In a cryopump's drive, a 3.2 kg motor has to be held in line with the crank housing while spent helium flows from the crank past the motor to the return line. Measured from the housing's rear face, which has a 76 mm bore, the crank (42 mm across) turns from 9 mm in front; the motor's mounting face, 52 mm across with a 22 mm pilot 8 mm long and four M5 threads on a 40 mm circle, lies 8 mm behind, its 80 mm body starts 12 mm behind, and a motor barrel of 94 mm bore starts 14 mm behind. Four M6 bolts on a 111 mm circle clamp barrel and housing together from outside, both joints must hold helium at up to 26 bar, the return line has an 8 mm bore, and the rate is 400 a year.

This plate sets the motor's position and seals two joints. It is 6061-T6, turned on both sides so that its spigots share the motor's axis, then milled to 103 mm square. The corners, left 138 mm across, carry the M6 bolts outside the sealed space.

An 8 mm spigot enters the housing and another enters the barrel, each with an O-ring groove round its middle. Helium stands at the same pressure on both sides of the web, so the web is no pressure wall.

The motor's pilot fits a 22 mm hole. The front spigot ends only 1 mm from the turning crank, so the M5 heads are sunk 6 mm. That leaves 10 mm of metal under them.

Four 7 mm holes on a 62 mm circle let the gas through, clear of both the crank and the motor's mounting face. Together they give 154 mm², three times the area of the return bore. Behind them an 84 mm recess leaves 2 mm round the motor body.

CAD program (OpenSCAD, mm):

```openscad
// Motor plate.

$fn = 192;

EDGE = 0.5;
SLIP = 0.06;
CLEAR_5 = 5.5;
CLEAR_6 = 6.6;
GLAND_H = 1.5;
GLAND_W = 2.7;
ROOM_D = 76;
MOUNT_W = 103;
MOUNT_D = 138;
MOUNT_T = 14;
MOUNT_EDGE = 1.5;
MOUNT_SPIGOT = 8;
MOUNT_CUP = 84;
MOUNT_WEB = 8;
MOUNT_HOLE = 22;
RETURN_PCD = 62;
RETURN_D = 7;
BARREL_BORE = 94;
TIE_PCD = 111;
MOTOR_PCD = 40;
MOTOR_SINK_D = 10;
MOTOR_SINK = 6;
eps = 0.01;

module on_circle(pcd, count, start = 0) {
    for (k = [0 : count - 1])
        rotate([0, 0, start + 360 * k / count])
            translate([pcd / 2, 0, 0])
                children();
}

module bore(d, z0, z1) {
    translate([0, 0, z0])
        cylinder(d = d, h = z1 - z0);
}

module through(d) {
    bore(d, -MOUNT_T - MOUNT_SPIGOT - eps, MOUNT_SPIGOT + eps);
}

// A spigot with an O-ring groove round its middle.
module sealed_spigot(d) {
    r = (d - SLIP) / 2;
    floor_r = d / 2 - GLAND_H;
    middle = MOUNT_SPIGOT / 2;
    rotate_extrude()
        polygon([
            [0, -eps],
            [r, -eps],
            [r, middle - GLAND_W / 2],
            [floor_r, middle - GLAND_W / 2],
            [floor_r, middle + GLAND_W / 2],
            [r, middle + GLAND_W / 2],
            [r, MOUNT_SPIGOT - EDGE],
            [r - EDGE, MOUNT_SPIGOT],
            [0, MOUNT_SPIGOT]
        ]);
}

// A square with its corners cut round, chamfered along the top.
module plate() {
    translate([0, 0, -MOUNT_T])
        intersection() {
            hull() {
                cylinder(d = MOUNT_D, h = MOUNT_T - MOUNT_EDGE);
                cylinder(d = MOUNT_D - 2 * MOUNT_EDGE, h = MOUNT_T);
            }
            hull() {
                linear_extrude(MOUNT_T - MOUNT_EDGE)
                    square(MOUNT_W, center = true);
                linear_extrude(MOUNT_T)
                    square(MOUNT_W - 2 * MOUNT_EDGE, center = true);
            }
        }
}

difference() {
    union() {
        plate();
        sealed_spigot(ROOM_D);
        translate([0, 0, -MOUNT_T])
            mirror([0, 0, 1])
                sealed_spigot(BARREL_BORE);
    }
    bore(MOUNT_CUP, -MOUNT_T - MOUNT_SPIGOT - eps, -MOUNT_WEB);
    bore(MOUNT_HOLE, -MOUNT_WEB - eps, MOUNT_SPIGOT + eps);
    on_circle(TIE_PCD, 4, 45)
        through(CLEAR_6);
    on_circle(MOTOR_PCD, 4, 45) {
        through(CLEAR_5);
        bore(MOTOR_SINK_D, MOUNT_SPIGOT - MOTOR_SINK, MOUNT_SPIGOT + eps);
    }
    on_circle(RETURN_PCD, 4)
        through(RETURN_D);
}
```
